The base holds a six-axis robot arm of 137 kg on a floor plate with four M16 bolts on a 230 mm square, and carries the arm's first reducer 212 mm above the floor: a 160 mm pilot with eight M10 threads on a 120 mm circle. Measured from the reducer's axis, it also takes a 20 × 75 mm stop pin 122 mm in front with its tip 231 mm up, a connector panel 204 × 179 mm standing 98 mm behind, and a grease feed to the reducer's face 48 mm to the side and 10.5 mm forward, while a cable harness loops inside and rises through the middle. Under the ceiling go the harness's bracket, on two M5 screws 16 mm apart and 51 mm out, midway between the front and the grease side, and an M5 earth screw 74 mm out on the grease side. A 2 mm groove in the shoulder's rear edge, 90 mm to the other side, marks the first axis's zero. Peak loads are 1.2 kN m about the axis, some 1.5 kN m of tilting and 30 kN sideways on the pin; the feet must stay within 320 mm square, in coolant and chips, and 1,500 are needed a year.

A hollow, stiff box with bosses on it is a casting, and at this volume a sand casting with one core. Grey iron suits it: weight does no harm at the floor. The walls are 8 mm and spread from the shoulder down to a 283 mm square foot, which keeps the anchors well apart.

The sole stays open, and a 180 × 147 mm window lies behind the panel, so hands reach the harness. The M10 heads bear under the ceiling and clamp 18 mm of iron; the pilot is a 3 mm deep register.

The stop pin sits 59 mm deep in a 38 mm boss. With 30 kN at its tip, 16 mm up, the socket's mouth sees 30,000/(20 × 59) + 6 × 30,000 × 45.5/(20 × 59²) = 143 MPa, in compression, which iron takes well. Grease enters by an M10 × 1 plug in the side and turns up through a 6 mm drilling to an O-ring step under the reducer.

The part in build123d (millimetres):

```python
"""Base."""

from functools import cache
from math import acos, ceil, cos, radians, sin, tan
from typing import NamedTuple
from build123d import *

DRAFT = tan(radians(2))
STOCK = 2.5  # on machined faces of castings
PINCH = 0.2  # the cut for an O-ring step starts this far outside its face
LEAD = 0.5
PITCH = {3: 0.5, 4: 0.7, 5: 0.8, 6: 1, 8: 1.25, 10: 1.5}
CLEARANCE = {3: 3.4, 4: 4.5, 5: 5.5, 6: 6.6, 8: 9, 10: 11}
COUNTERBORE = {3: 6.5, 4: 8, 5: 10, 6: 11, 8: 14, 10: 18}
CAP_HEAD = {3: (5.5, 2.5), 4: (7, 3), 5: (8.5, 4), 6: (10, 5), 8: (13, 6), 10: (16, 8)}  # ISO 4762: head, key
BUTTON_HEAD = {3: (5.7, 2), 4: (7.6, 2.5), 5: (9.5, 3), 6: (10.5, 4), 8: (14, 5)}  # ISO 7380: head, key


def toward(way):
    return Vector(*[(-1 if way[0] == "-" else 1) * (way[-1] == axis) for axis in "XYZ"])


def spot(way, level, point=(0, 0)):
    u, v = point[:2]
    return Vector({"X": (level, u, v), "Y": (u, level, v), "Z": (u, v, level)}[way[-1]])


def place(way, level, point=(0, 0), turn=0):
    return Location(Plane(spot(way, level, point), toward("Y" if way[-1] == "X" else "X"), toward(way))) * Rot(0, 0, turn)


def polar(radius, angle, centre=(0, 0)):
    return centre[0] + radius * cos(radians(angle)), centre[1] + radius * sin(radians(angle))


def ring_of(count, circle, start=0, centre=(0, 0)):
    return [polar(circle / 2, start + 360 * k / count, centre) for k in range(count)]


def oblong(u0, u1, v0, v1, radius=0):
    return [(u0, v0, radius), (u1, v0, radius), (u1, v1, radius), (u0, v1, radius)]


def square(side, centre=(0, 0), radius=0):
    return oblong(centre[0] - side / 2, centre[0] + side / 2, centre[1] - side / 2, centre[1] + side / 2, radius)


def mirrored(half):
    """An outline that is symmetric about v = 0."""
    return [*half, *[(c[0], -c[1], *c[2:]) for c in reversed(half) if c[1]]]


def legs(corners):
    """Each corner with the directions of its two sides, and its radius."""
    points = [Vector(*c[:2]) for c in corners]
    for k, p in enumerate(points):
        yield p, (points[k - 1] - p).normalized(), (points[(k + 1) % len(points)] - p).normalized(), (*corners[k], 0)[2]


def rounded(corners):
    """Each corner as its point, or as start, middle and end of its arc."""
    for p, a, b, radius in legs(corners):
        half = acos(a.dot(b)) / 2
        arc = [p + a * (radius / tan(half)), p + (a + b).normalized() * (radius / sin(half) - radius), p + b * (radius / tan(half))] if radius else [p]
        yield [(q.X, q.Y) for q in arc]


def inset(corners, by):
    hand = sum(p[0] * q[1] - q[0] * p[1] for p, q in zip(corners, [*corners[1:], corners[0]]))
    smaller = []
    for p, a, b, radius in legs(corners):
        turn = b.cross(a).Z * (1 if hand > 0 else -1)
        q = p + (a + b) * (by / turn)
        smaller.append((q.X, q.Y, radius and max(radius - by * (1 if turn > 0 else -1), 1)))
    return smaller


def sketch(way, level, corners):
    """A face from a list of corners, or from a circle (u, v, d)."""
    if isinstance(corners, tuple):
        return Face(Wire.make_circle(corners[2] / 2, Plane(place(way, level, corners))))
    runs = [[spot(way, level, p) for p in run] for run in rounded(corners)]
    sides = []
    for run, following in zip(runs, [*runs[1:], runs[0]]):
        sides += [Edge.make_three_point_arc(*run)] if len(run) == 3 else []
        sides.append(Edge.make_line(run[-1], following[0]))
    return Face(Wire(sides))


def prism(way, corners, low, high, mode=Mode.ADD):
    extrude(sketch(way, low, corners), high - low, dir=toward(way[-1]), mode=mode)


def spin(corners, at=Location(), mode=Mode.ADD):
    """Revolves an outline of (radius, z) about the z axis of a place."""
    revolve(sketch("Y", 0, corners).moved(at), Axis(at.position, Plane(at).z_dir), mode=mode)


def blend(radius):
    """Fillets the corner that the last feature made with the casting."""
    fillet(edges(Select.NEW), radius)


def drafted(way, corners, parting, *ends, edge=3, mode=Mode.ADD):
    """A cast pad that tapers from its parting to one end or two, with rounded edges there."""
    sections = [sketch(way, level, inset(corners, DRAFT * abs(level - parting))) for level in sorted((parting, *ends))]
    pad = Solid.make_loft([section.outer_wire() for section in sections], ruled=True)
    rims = [e for e in pad.edges() if any(abs(e.center().dot(toward(way)) - end) < 0.01 for end in ends)]
    add(pad.fillet(edge, rims) if edge else pad, mode=mode)


def cast_boss(way, point, d, root, tip, mode=Mode.ADD):
    height = abs(tip - root)
    spin([(0, 0), (d / 2 + DRAFT * height, 0), (d / 2, height, 2), (0, height)], place(way, root, point), mode)


def spun(corners):
    return Solid.revolve(sketch("Y", 0, corners), 360, Axis.Z)


class Flat(NamedTuple):
    """A milled face or pocket: all inside the outline goes, from top down to floor."""
    name: str
    way: str
    corners: list
    top: float
    floor: float

    def rooms(self):
        return [Solid.extrude(sketch(self.way, self.floor, self.corners), toward(self.way) * (abs(self.top - self.floor) + 1))]


class Seat(NamedTuple):
    """A round seat from face to floor. One with a lead-in is a fit, H7."""
    name: str
    way: str
    point: tuple
    d: float
    face: float
    floor: float
    lead: float = LEAD

    def rooms(self):
        r, depth = self.d / 2, abs(self.face - self.floor)
        mouth = [(r, -self.lead), (r + self.lead, 0)] if self.lead else [(r, 0)]
        return [spun([(0, -depth), (r, -depth), *mouth, (0, 0)]).moved(place(self.way, self.face, self.point))]


ZERO_MARK = 2  # Each link has a groove of this width beside its joint. At the axis's zero a gauge blade enters both links' grooves


def zero_mark(way, top, floor, u=0, v=0):
    """One of u and v is the groove's two ends, the other its centre line."""
    (u0, u1), (v0, v1) = (span if isinstance(span, tuple) else (span - ZERO_MARK / 2, span + ZERO_MARK / 2) for span in (u, v))
    return Flat("zero mark", way, oblong(u0, u1, v0, v1, 0.4 * ZERO_MARK), top, floor)


class FaceSeal(NamedTuple):
    """An O-ring in a step at the mouth of a bore: squeezed 20 to 25% by what is screwed on, and filling the step to 80%."""
    way: str
    point: tuple
    face: float
    bore: float
    cord: float

    @property
    def floor(self):
        return self.face - sum(toward(self.way)) * {1: 0.75, 1.5: 1.15, 2: 1.6}[self.cord]

    def seat(self):
        return Seat("O-ring step", self.way, self.point, self.bore + 2.6 * self.cord, self.face + sum(toward(self.way)) * PINCH, self.floor, 0)

    def on(self, link=Location()):
        return link * place(self.way, (self.face + self.floor) / 2, self.point) * make_o_ring(self.bore, self.cord)


class Holes(NamedTuple):
    """Like holes, each under its place: drilled at core size, then tapped or reamed to d, below a counterbore."""
    name: str
    places: list
    core: float
    drilled: float
    d: float = 0
    depth: float = 0
    pitch: float = 0
    sink_d: float = 0
    sink: float = 0

    def rooms(self):
        side = [(0, -self.drilled - self.core / 2 * tan(radians(20))), (self.core / 2, -self.drilled)]
        if self.d:
            side += [(self.core / 2, -self.depth), (self.d / 2, -self.depth)]
        side += [(self.d / 2, -0.3), (self.d / 2 + 0.3, 0)] if 0 < self.d < 14 and not self.pitch else [(side[-1][0], 0)]
        if self.sink:
            side += [(self.sink_d / 2, 0), (self.sink_d / 2, self.sink)]
        room = spun(list(dict.fromkeys([*side, (0, self.sink)])))
        return [room.moved(at) for at in self.places]


def drilled(name, way, level, points, d, depth):
    return Holes(name, [place(way, level, p) for p in points], d, depth)


def spotfaced(name, way, level, points, d, height):
    return Holes(name, [place(way, level, p) for p in points], 0, 0, sink_d=d, sink=height)


def reamed(name, way, level, points, d, depth, beyond=1.5):
    return Holes(name, [place(way, level, p) for p in points], d - 0.2, depth + beyond, d, depth)


def threaded(name, way, level, points, d, depth, pitch=None):
    pitch = pitch or PITCH[d]
    return Holes(name, [place(way, level, p) for p in points], round(d - pitch, 1), depth + 2 * pitch, d, depth, pitch)


class Screws(NamedTuple):
    """A set of screws, in its link's frame. The heads look along way and bear at level; grip is what they clamp.

    Cap screws are class 12.9. All go in with threadlocker, which also seals the threads that are open to a gear chamber.
    """
    name: str
    way: str
    level: float
    points: list
    size: int
    length: int
    grip: float
    kind: str = "ISO4762"

    def places(self, inside=Location(), down=0):
        return [inside.inverse() * place(self.way, self.level, p) * Pos(0, 0, -down) for p in self.points]

    def cleared(self, inside=Location(), sink=0, skip=0, wall=None):
        return Holes(self.name, self.places(inside, skip), CLEARANCE[self.size], (wall or self.grip - skip) + 1, sink_d=COUNTERBORE[self.size], sink=sink)

    def tapped(self, inside=Location(), through=0):
        pitch = PITCH[self.size]
        depth = ceil((through or self.length - self.grip) + 2 * pitch)
        return Holes(self.name, self.places(inside, self.grip), round(self.size - pitch, 1), depth + 2 * pitch, self.size, depth, pitch)

    def threads(self, inside=Location()):
        holes = self.tapped(inside)
        return [thread(self.size, at, holes.depth) for at in holes.places]

    @property
    def copies(self):
        return copies(self.name, len(self.points))

    def on(self, link=Location()):
        return [link * at * make_screw(self.kind, self.size, self.length) for at in self.places()]


def thread(d, at, depth, pitch=None, male=False):
    return {"male": male, "d": d, "pitch": pitch or PITCH[d], "from": list(at.position), "to": list((at * Pos(0, 0, -depth)).position)}


def copies(name, count, first=1):
    return [f"{name}-{first + k}" for k in range(count)]


def machine(*features):
    add([room for feature in features for room in feature.rooms()], mode=Mode.SUBTRACT)


class Reducer(NamedTuple):
    """A cycloidal reducer. Its carrier's mounting face is z = 0; the case's flange lies between two heights, and its O-ring at a third."""
    carrier: float
    pilot: float
    outside: float
    flange: tuple
    height: float
    bore: float
    seal: float


J1_UNIT = Reducer(160, 182, 222, (7, 52), 76, 57, 72)
PLUG = (10, 1, 8)  # grease and oil plugs: DIN 906, M10 x 1, 8 long
BASE_SIDE, ANCHOR_PITCH, FOOT = 283, 230, 16
BASE_TOP, BASE_SHOULDER, BASE_CEILING, BASE_WALL = 215, 208, 192, 8
BASE_HALF = (128, 104)  # at the floor and at the shoulder
PANEL_FACE, PANEL = -98, 2
J1_FACE = 212
STOP_PIN, STOP_PIN_SIZE, STOP_PIN_DEPTH, STOP_BOSS = (0, 122), (20, 75), 59, 38
J1_MARK = 90
TURRET_CROWN = 342
J1_CARRIER_SCREWS = Screws("J1 carrier screw", "-Z", BASE_CEILING + 2, ring_of(8, 120, 22.5), 10, 35, 18)
PANEL_SCREWS = Screws("Panel screw", "-Y", PANEL_FACE - PANEL, [(-80, 198), (0, 198), (80, 198), (-95, 36), (95, 36)], 5, 10, PANEL)
BASE_EARTH_SCREW = Screws("Base earth screw", "-Z", BASE_CEILING + 0.6, [(74, 0)], 5, 8, 1, "ISO7380")
HARNESS_PADS = (BASE_CEILING + 1.5, TURRET_CROWN + 2)
HARNESS_FOOT = mirrored([(-51, 8)])
BASE_BRACKET_OFFSET, BASE_BRACKET_TURN = 102, 45
HARNESS_BRACKETS = [place("-Z", HARNESS_PADS[0], polar(BASE_BRACKET_OFFSET, BASE_BRACKET_TURN), -BASE_BRACKET_TURN), place("+Z", HARNESS_PADS[1])]
HARNESS_SCREWS = [Screws(f"{link} bracket screw", way, (at * Pos(0, 0, 2)).position.Z, [tuple((at * Pos(*p)).position)[:2] for p in HARNESS_FOOT], 5, 10, 2)
                  for link, way, at in zip(("Base", "Turret"), ("-Z", "+Z"), HARNESS_BRACKETS)]
GREASE_WAY, GREASE_RISER, GREASE_INLET, GREASE_FACE = 6, (48, 10.5), 199, 106
J1_INLET_PLUG = threaded("J1 grease inlet", "+X", GREASE_FACE, [(GREASE_RISER[1], GREASE_INLET)], PLUG[0], 12, PLUG[1])
J1_GREASE_SEAL = FaceSeal("+Z", GREASE_RISER, J1_FACE, GREASE_WAY, 1.5)


def base_section(z, wall=0):
    half = BASE_HALF[0] + (BASE_HALF[1] - BASE_HALF[0]) * z / BASE_SHOULDER - wall
    back = PANEL_FACE + 1.5 + wall + z * DRAFT / 2
    return sketch("Z", z, [(-half, back, 14 - wall), (half, back, 14 - wall), (half, 30 + half, half - 1), (-half, 30 + half, half - 1)])


def base_front(wall=0):
    return [(142 - wall, -30), (200, -30), (200, 230), (137 - wall, 230)]


@cache
def base_skin():
    edge = BASE_SIDE / 2
    with BuildPart() as skin:
        loft([base_section(0), base_section(BASE_SHOULDER)])
        fillet(skin.edges().group_by(Axis.Z)[-1], 5)
        cast_boss("+Z", (STOP_PIN[0], STOP_PIN[1] - 6), STOP_BOSS - 2, 150, BASE_TOP + STOCK)  # the stop boss's root
        blend(8)
        cast_boss("+Z", STOP_PIN, STOP_BOSS, 90, BASE_TOP + STOCK)
        prism("X", base_front(), -edge, edge, Mode.SUBTRACT)
        for hand in (1, -1):
            for end in (1, -1):
                foot = [(56, 50, 6), (edge - 16, 50, 6), (edge, 66, 6), (edge, edge - 12, 6), (edge - 12, edge, 6), (72, edge, 6), (56, edge - 16, 6)]
                drafted("Z", [(hand * x, end * y, r) for x, y, r in foot], 0, FOOT + 1)
                blend(2 if end > 0 else 6)
        drafted("Z", oblong(-109, 109, PANEL_FACE - 9, -70, 12), 0, BASE_SHOULDER - 1, edge=0)
        prism("Y", oblong(-120, 120, FOOT + 8, 220), PANEL_FACE - 12, PANEL_FACE, Mode.SUBTRACT)
        cast_boss("+Z", (0, 0), 180, BASE_CEILING, BASE_TOP + STOCK)
        blend(5)
        extrude(skin.faces().sort_by(Axis.Z)[0], STOCK)
    return skin.part


@cache
def base_room():
    with BuildPart() as room:
        loft([base_section(-25, BASE_WALL), base_section(BASE_CEILING, BASE_WALL)])
        fillet(room.edges().group_by(Axis.Z)[-1], 5)
        prism("X", base_front(BASE_WALL), -BASE_SIDE, BASE_SIDE, Mode.SUBTRACT)
        drafted("Y", oblong(-STOP_BOSS / 2, STOP_BOSS / 2, BASE_TOP - STOP_PIN_DEPTH - 14, BASE_TOP, 14), 150, STOP_PIN[1] - STOP_BOSS / 2, edge=8, mode=Mode.SUBTRACT)
        drafted("Z", square(24, (GREASE_FACE - 8, GREASE_RISER[1]), 4), BASE_CEILING + 1, BASE_CEILING - 6, edge=2, mode=Mode.SUBTRACT)  # under the grease inlet
        prism("Y", oblong(-90, 90, 41, 188, 6), PANEL_FACE - 1, -60)
    return room.part


ANCHORS = [p[:2] for p in square(ANCHOR_PITCH)]
TOP_HOLES, FOOT_HOLES = ring_of(4, 120), [p[:2] for p in oblong(-88, 88, -131, 131)]  # they bolt the casting to its fixture
BASE_CUTS = [
    Flat("sole", "-Z", square(BASE_SIDE + 60, radius=32), -STOCK, 0),
    J1_CARRIER_SCREWS.cleared(sink=3),
    BASE_EARTH_SCREW.tapped()._replace(sink_d=18, sink=2),
    Holes("harness bracket", [HARNESS_BRACKETS[0] * Pos(-39, 0)], 0, 0, sink_d=48, sink=3),
    HARNESS_SCREWS[0].tapped(),
    Flat("top", "+Z", oblong(-110, 110, -110, 160, 32), BASE_TOP + STOCK, BASE_TOP),
    Seat("J1 carrier pilot", "+Z", (0, 0), J1_UNIT.carrier, BASE_TOP, J1_FACE),
    Seat("cable way", "+Z", (0, 0), 84, J1_FACE, BASE_CEILING - 1, 0),
    J1_GREASE_SEAL.seat(),
    drilled("grease riser", "+Z", J1_FACE, [GREASE_RISER], GREASE_WAY, J1_FACE - GREASE_INLET + GREASE_WAY / 2),
    reamed("stop pin", "+Z", BASE_TOP, [STOP_PIN], STOP_PIN_SIZE[0] - 0.02, STOP_PIN_DEPTH),
    spotfaced("M16 anchor", "+Z", FOOT - 1, ANCHORS, 30, 4),
    zero_mark("+Z", BASE_SHOULDER + 1, BASE_SHOULDER - 2, -J1_MARK, (PANEL_FACE - 2, -76)),
]
BASE_JIG_HOLES = [
    drilled("M16 anchor", "+Z", FOOT + 2, ANCHORS, 18, 22),
    drilled("fixture bolt", "+Z", FOOT + 2, FOOT_HOLES, 6.6, 22),
    drilled("fixture bolt", "+Z", BASE_TOP + STOCK, TOP_HOLES, 6.6, 27),
    PANEL_SCREWS.tapped(through=16),
    J1_INLET_PLUG,
    Holes("grease way", J1_INLET_PLUG.places, GREASE_WAY, GREASE_FACE - GREASE_RISER[0] - 1),
]


def hex_socket(across, top, depth):
    prism("Z", ring_of(6, across / cos(radians(30))), top - depth, top + 1, Mode.SUBTRACT)


@cache
def make_screw(kind, size, length):
    head, key = (CAP_HEAD if kind == "ISO4762" else BUTTON_HEAD)[size]
    height, tip = size * (1 if kind == "ISO4762" else 0.55), min(0.12 * size, 0.6)
    crown = [(head / 2, 0.9 * height), (0.45 * head, height)] if kind == "ISO4762" else [(head / 2, 0.15 * height), (0.45 * head, 0.4 * height), (0.21 * head, height)]
    with BuildPart() as screw:
        spin([(0, -length), (size / 2 - tip, -length), (size / 2, tip - length), (size / 2, 0), (head / 2, 0), *crown, (0, height)])
        hex_socket(key, height, 0.55 * height)
    return screw.part


@cache
def make_o_ring(bore, cord):
    with BuildPart() as ring:
        Torus((bore + cord) / 2, cord / 2)
    return ring.part


with BuildPart() as base:
    add(base_skin())
    add(base_room(), mode=Mode.SUBTRACT)
    machine(*BASE_JIG_HOLES, *BASE_CUTS)

result = base.part
```
